A ball bearing that steers a drive wheel is filled through a radial hole in its inner ring. Something has to close that hole afterwards, and this is the part to design.

1. The hole is 14 mm across and runs from the ring's 126 mm bore to its 187 mm outside, in the plane of the balls.
2. It cuts through the raceway. Balls of 12 mm roll past on a 190 mm track, in a gothic groove, and must cross the hole without a knock. The groove's two arcs have a radius of 6.3 mm, with centres 0.19 mm outside the track and 0.19 mm to either side of the balls' plane, so that a centred ball is about 0.03 mm from touching at 45 degrees.
3. A 5 mm pin, parallel to the ring's axis, crosses the hole at 72 mm from that axis and is pressed into the ring.
4. Cables pass through the bore, so nothing may stand into it.
5. The ring carries 9.8 kN; grease surrounds the balls.
6. 600 a year are needed.

The hole interrupts the raceway, and a plug can never continue it exactly. So I don't let it carry load. Its piece of raceway is milled to a radius of 6.35 mm about the track's own centre line. The balls' own radius is 6 mm, so they pass the plug with about 0.3 mm to spare.

The body is 13.97 mm across, which slides into the 14 mm hole by hand. It runs from 63.5 to 92 mm from the ring's axis: half a millimetre back from the bore's wall, where no cable can catch on it, and 1.5 mm behind the ring's outside.

The cross hole is 5.2 mm at 72 mm radius. The pin keeps the plug from moving and from turning, which matters because the milled groove must stay in line with the raceway. A 5 mm hole would be too tight: a pin that presses into the ring is 5.004 to 5.012 mm (m6), and the plug can shift only 0.015 mm to each side to line its hole up with the ring's. In the 5.2 mm hole the plug can move by 0.1 mm, and the balls still pass it with about 0.2 mm to spare.

It is 42CrMo4, turned on the bar and parted off.

CAD program (CadQuery, mm):

```python
"""Loading plug. Built along the ring's radius, z from the steering axis; the ring's axis is x."""

import cadquery as cq

TRACK_D = 190
INNER_BORE = 126
PLUG_D = 14
PLUG_END = 92
PLUG_PIN_R = 72
PLUG_PIN_D = 5
PLUG_PIN_PLAY = 0.2  # the pin is pressed into the ring alone, and passes the plug in a hole so much over
PLUG_RELIEF_R = 6.35  # the plug's piece of raceway lies back, so that it carries no load
PLUG_START = INNER_BORE / 2 + 0.5

plug = (
    cq.Workplane("XY", origin=(0, 0, PLUG_START))
    .circle((PLUG_D - 0.03) / 2)
    .extrude(PLUG_END - PLUG_START)
    .faces("<Z or >Z")
    .edges()
    .chamfer(0.5)
)

raceway = (
    cq.Workplane("XZ")
    .moveTo(0, -TRACK_D / 2)
    .circle(PLUG_RELIEF_R)
    .revolve(360, (0, 0), (1, 0))
)

pin_hole = (
    cq.Workplane("YZ", origin=(0, 0, PLUG_PIN_R))
    .circle((PLUG_PIN_D + PLUG_PIN_PLAY) / 2)
    .extrude(PLUG_D, both=True)
)

result = plug.cut(raceway).cut(pin_hole)
```
